Specify the conductive seal for the two long sides of a module that slides into a metal bay; 120,000 a year.

Its seat is a flat steel flange 75 long and 4.2 wide, with a gap of 4.8 at mid-length that a plastic pad fills almost level. The bay's wall lies 1.0 above the seat when the module is centred, and anywhere from 0.6 to 1.4 when it isn't. The wall arrives from one long edge of the seal and slides across its width, so the seal must not peel or catch. It has to touch over the full length in every position, and stay put through repeated swaps without any fastener that would need holes in the flange.

The wall's range settles the height. At 1.5 the seal is squeezed by 0.5, a third, when centred, and still touches by 0.1 with the wall 1.4 away. At 0.6 it is pressed by 60%, which soft foam can take but a solid strip could not. So it is conductive fabric over foam, a stock type of profile with conductive adhesive on its flat side, cut to 75. Plain adhesive won't do: it would lie between the fabric and the flange over the whole foot, and insulate the seal from its seat.

The section is a low D, 4 wide. Its flat foot uses nearly the whole seat for glue, and its round flank lets the bay's edge ride up instead of pushing against a square side. A single length bridges the gap in the flange, so there is no break in the contact there.

The part in FreeCAD (millimetres):

```python
"""Top gasket."""

import FreeCAD as App
import Part
from FreeCAD import Vector

FAN = 40
GASKET_T = 1.5
GASKET_W = 4
SKIRT_END = 2.5
LONG_GASKET = 2 * (FAN - SKIRT_END)

length = LONG_GASKET
half = GASKET_W / 2

# A low D, over whose round flank the bay's edge rides.
right = Vector(-length / 2, half, 0)
top = Vector(-length / 2, 0, GASKET_T)
left = Vector(-length / 2, -half, 0)
profile = Part.Wire([
    Part.Arc(right, top, left).toShape(),
    Part.LineSegment(left, right).toShape(),
])
result = Part.Face(profile).extrude(Vector(length, 0, 0))

Part.show(result)
```
